Fitters wearing our load-carrying leg frame climb stairs and ladders with a steel stirrup under the arch of the shoe. Bare steel slips on a rung, so it needs a grip surface.

Datum: the stirrup's underside, 6 mm above the floor when she stands. Its flat area is 64 mm along the foot and 91 mm across; beyond that the steel curves up. On flat ground the shoe's sole and a post beside it carry everything, and the new part must not touch. On a 30 mm wide rung it may take her full weight with the outfit, about 1 kN. Floors and rungs are oily. It wears and will be replaced. Per year: 100 pieces.

Grip on oily steel points to NBR, which oil does not swell much. A block cut from 5 mm sheet is enough at this number, and a worn one is cheap to replace. Its face can't be plain, though: a smooth one traps oil under it and can slide on a rung. So seven grooves run right across the foot, 2 mm wide and 2 mm deep, one every 8 mm, and let the oil out at the sides. They are ground into the sheet before the blocks are cut from it.

The thickness comes from the gap: 5 mm under a face 6 mm up leaves 1 mm to flat ground, so shoe and post keep the load. Across the foot the tread is 86 mm, just inside the 91 mm flat, so its edges don't peel where the steel curves up. Along the foot it is 62 mm, which ends 1 mm inside the flat at front and rear. A 36 mm tread is too short: a 30 mm rung lies wholly on it only if she sets her foot down within 3 mm, and 14 mm of bare steel is left at each end for a rung to slip on. With 62 mm she has 16 mm either way.

On a rung, 1,000 N over 30 × 86 mm is 0.4 MPa, or about 0.5 MPa with the grooves, which the rubber bears easily. The corners have a 4 mm radius, because square ones would lift first. The back is flat all over for bonding.

The part in CadQuery (millimetres):

```python
"""Stirrup tread. Grips on stair edges and rungs.

x runs along the foot. z = 0 is the gripping face; the back, at z = 5, is bonded to the stirrup's underside.
"""

import cadquery as cq

SOLE_T = 5
TREAD = (62, 86)
GROOVE_W, GROOVE_DEPTH = 2, 2
GROOVES = range(-24, 25, 8)  # leaves a full rib at each end

result = (
    cq.Workplane("XY")
    .box(*TREAD, SOLE_T, centered=(True, True, False))
    .edges("|Z")
    .fillet(4)
)

# right across the foot, to let oil out
grooves = (
    cq.Workplane("XY")
    .workplane(offset=-1)
    .pushPoints([(x, 0) for x in GROOVES])
    .rect(GROOVE_W, 2 * TREAD[1])
    .extrude(GROOVE_DEPTH + 1)
)
result = result.cut(grooves)
```
